- Piston of the double-acting cylinder that closes a timber grapple.
- Barrel: 80 mm honed bore. Pressure: 200 bar on either side. Speed: 0.17 m/s.
- Datum for the rod: its 40 mm shoulder. Beyond it come a 28 mm neck, 9 mm long, with an O-ring, and then an M27 x 2 thread that ends at 40 mm.
- At the end of the return stroke the piston stops against the flat cap. The oil port is 8 mm wide and centred 12 mm from that cap; oil must still enter there.
- Forces on the rod: 100 kN push, 75 kN pull.
- It must not unscrew in service, and our workshop must be able to change its seals.
- 300 a year.

The port decides the shape. With the piston against the cap, a full-width body would cover it. So the first 16 mm are a nose of only 56 mm diameter, which leaves a 12 mm ring of space for the oil.

The body behind it is 79.6 mm wide and 25 mm long. It has a 4.2 mm groove for a double-acting seal and a 10 mm groove for a guide ring, which keeps metal off the bore. The material is ductile iron: it turns easily and, if the guide ring wears out, is less likely than steel to seize on the barrel.

Pushing, the piston bears on the rod's shoulder. Pulling, 75 kN passes through the M27 x 2 thread, which is 27 mm long. A 28 mm seat with a lead-in chamfer closes over the rod's O-ring. An M6 set screw through the nose's thick wall locks the thread. The piston is turned in two chuckings, then milled on the nose for a spanner, and drilled and tapped for that screw.

A piston that is round all over would give a spanner no hold. To keep it tight on the shoulder against the 75 kN pull takes about 0.2 x 75 kN x 27 mm = 400 N m, and the workshop must undo that to reach the O-ring. So the nose has two milled flats, 46 mm apart, over its full 16 mm length and parallel to the set screw; they leave 9.5 mm of wall beside the thread.

The part in build123d (millimetres):

```python
"""Piston. z starts at the nose's end, which meets the cap; the rod's shoulder bears at z = 41."""

from math import acos, degrees, radians, tan
from build123d import *

BORE_D = 80
PISTON_LENGTH, PISTON_NOSE, PISTON_NOSE_D = 41, 16, 56
NOSE_FLATS = 46  # across the nose's two flats, for a spanner
ROD_THREAD = 27
RELIEF = 5  # width of a thread's run-out groove
PISTON_SEAL, GUIDE_RING = (69, 20, 4.2), (77, 28, 10)  # grooves as diameter, start, width
NECK_D = 28
NECK_LENGTH = 9
CUT = Mode.SUBTRACT


def outline(*nodes):
    """A sketch through sharp corners (x, y), rounded corners (x, y, r) and eyes, taken anticlockwise."""
    nodes, runs, turns = [(*n, 0, 0)[:4] for n in nodes], [], []
    for a, b in zip(nodes, nodes[1:] + nodes):
        way = Vector(b[:2]) - Vector(a[:2])
        out = way.normalized().rotate(Axis.Z, -degrees(acos((a[3] - b[3]) / way.length)))
        runs.append((Vector(a[:2]) + out * a[3], Vector(b[:2]) + out * b[3]))
    for node, (p, q), (u, v) in zip(nodes, runs[-1:] + runs, runs):
        before, after = (q - p).normalized(), (v - u).normalized()
        back = setback(node[2], before.get_angle(after))
        turns.append((q - before * back, u + after * back, before))
    with BuildSketch() as sketch:
        with BuildLine():
            for (start, end, way), following in zip(turns, turns[1:] + turns):
                if (end - start).length > 1e-6:
                    TangentArc(start, end, tangent=way)
                Line(end, following[0])
        make_face()
    return sketch.sketch


def setback(radius, angle):
    return radius * tan(radians(abs(angle)) / 2)


def turn(*corners, mode=Mode.ADD):
    """Revolves corners (diameter, z) about the z axis."""
    revolve(Plane.XZ * outline(*[(c[0] / 2, *c[1:]) for c in corners]), Axis.Z, mode=mode)


def ring(inside, outside, z, width, mode=Mode.ADD):
    turn((inside, z), (outside, z), (outside, z + width), (inside, z + width), mode=mode)


def chamfered(inside, outside, z0, z1, c=1):
    """Corners of a tube, or of a pin, with all its edges chamfered."""
    skin = [(outside - 2 * c, z0), (outside, z0 + c), (outside, z1 - c), (outside - 2 * c, z1)]
    return skin + ([(inside + 2 * c, z1), (inside, z1 - c), (inside, z0 + c), (inside + 2 * c, z0)] if inside else [(0, z1), (0, z0)])


def drill(at, along, d, depth, point=False):
    """A hole from at; point leaves the drill's cone at its end."""
    corners = [(0, 0), (d / 2, 0), (d / 2, depth), (0, depth + 0.3 * d * point)]
    place = Plane(origin=at, z_dir=along)
    revolve(place * (Plane.XZ * outline(*corners)), Axis(at, along), mode=CUT)


PISTON = [(PISTON_NOSE_D - 2, 0), (PISTON_NOSE_D, 1), (PISTON_NOSE_D, PISTON_NOSE), *chamfered(0, BORE_D - 0.4, PISTON_NOSE, PISTON_LENGTH)[:4]]
NECK_SEAT = [(NECK_D + 1, PISTON_LENGTH), (NECK_D, PISTON_LENGTH - 1.5), (NECK_D, PISTON_LENGTH - NECK_LENGTH - RELIEF)]

with BuildPart() as piece:
    turn((ROD_THREAD, 0), *PISTON, *NECK_SEAT, (ROD_THREAD, NECK_SEAT[-1][1]))
    for d, z, width in (PISTON_SEAL, GUIDE_RING):
        ring(d, BORE_D, z, width, CUT)
    drill((0, 0, PISTON_NOSE / 2), (1, 0, 0), 6, PISTON_NOSE_D)
    # the flats lie parallel to the set screw, clear of its hole
    for y0, y1 in ((-PISTON_NOSE_D, -NOSE_FLATS / 2), (NOSE_FLATS / 2, PISTON_NOSE_D)):
        extrude(outline((-PISTON_NOSE_D, y0), (PISTON_NOSE_D, y0), (PISTON_NOSE_D, y1), (-PISTON_NOSE_D, y1)), PISTON_NOSE, mode=CUT)

result = piece.part
```
